- Needed: the upright surface at the left wing tip of a tailless unmanned aircraft. It steadies the aircraft in yaw and holds its tail off the floor.
- Datum: y forward from the fin's rear edge, z up from the floor.
- It is fixed to a flat tip rib. The wing's section there runs from y 215 to y -1, with its leading edge at z 61 and its top at z 93; the rib lies 1.1 mm inside it, under the skins, as far back as y 34. From there to its end at y 4 it has no skins over it and fills the section.
- The rib has two pegs, 3.8 mm in diameter and 1.4 long, at y 84, z 66 and y 152, z 69.
- The centre of gravity is at y 217. At least 4,500 mm² of side area must lie behind it and below z 61.
- The outer face is seen, and lies in the airstream at up to 130 km/h.
- Standing on the ground, it carries about 2 N. It meets wet grass.
- Yearly need: 200.

A flat plate does both jobs, so I rout the fin from 2.5 mm ABS sheet. It bonds to the rib over a broad face and takes the same paint as the wing.

The plate covers the tip section forward of y 20, which hides the rib. Below and behind, it becomes a blade 108 mm long at the wing and 46 mm at the floor. That gives about 5,000 mm² below z 61, all of it well behind the centre of gravity. The raked front edge lets grass slide off, and the foot's corners are rounded to 16 and 25 mm so that they don't catch.

Two blind holes, 4 mm wide and 1.5 mm deep, fit over the pegs and fix the angle while the adhesive sets. They leave 1 mm of sheet, so the outer face stays whole and needs no screws.

The model, in CadQuery:

```python
"""Left fin, lying flat: the brief's y and z are its x and y. The outer face is on z = 0, and the holes for the pegs are in the upper face."""

import math
import cadquery as cq

FIN_T = 2.5
CHORD_Z = 61  # height of the leading edge, where the two skins meet
STATIONS = (0, 0.03, 0.12, 0.3, 0.55, 0.85, 1)  # shares of the chord; the heights below are taken from CHORD_Z
TIP = dict(nose=215, tail=-1, top=(0, 14, 26.5, 32, 26, 6.5, -2), bottom=(0, -6.5, -11, -13, -13, -11.5, -4.5))
FIN_TOP = ((0, 63), (40, 69))
FIN_FOOT, FIN_ROOT, FIN_R = 46, (108, 50), (16, 25)
FIN_PEGS, PEG_D, PEG_L = ((84, 66), (152, 69)), 4, 1.4  # y, z of the pegs that locate a fin while it is bonded
BOND = 0.1  # play of pins that are bonded in
FAR = 100


def surface(side):
    """The top or bottom line of the section at the tip, from the nose aft."""
    nose, chord, heights = TIP["nose"], TIP["nose"] - TIP["tail"], TIP[side]
    points = [cq.Vector(nose - s * chord, CHORD_Z + h, 0) for s, h in zip(STATIONS, heights)]
    steps = [math.sqrt(s) for s in STATIONS]
    ends = [
        cq.Vector(0, heights[1] / steps[1], 0),
        cq.Vector(-2 * chord, (heights[-1] - heights[-2]) / (1 - steps[-2]), 0),
    ]
    return cq.Edge.makeSpline(points, tangents=ends, parameters=steps, scale=False)


def aerofoil():
    top, bottom = surface("top"), surface("bottom")
    return cq.Wire.assembleEdges([top, cq.Edge.makeLine(top.endPoint(), bottom.endPoint()), bottom])


blade = (
    cq.Workplane("XY")
    .polyline([(0, 0), (FIN_FOOT, 0), FIN_ROOT, (FIN_ROOT[0], CHORD_Z), *FIN_TOP[::-1]])
    .close()
    .extrude(FIN_T)
)
for x, radius in zip((0, FIN_FOOT), FIN_R):
    blade = blade.edges("|Z").edges(cq.selectors.NearestToPointSelector((x, 0, FIN_T / 2))).fillet(radius)

section = (
    cq.Sketch()
    .face(aerofoil())
    .push([(FIN_TOP[1][0] / 2 - FAR / 2, CHORD_Z)])
    .rect(FAR, FAR, mode="s")
    .reset()
    .clean()
)

plate = (
    blade.union(cq.Workplane("XY").placeSketch(section).extrude(FIN_T))
    .faces(">Z")
    .workplane(origin=(0, 0, 0))
    .pushPoints(FIN_PEGS)
    .hole(PEG_D, PEG_L + BOND)
)

result = plate
```
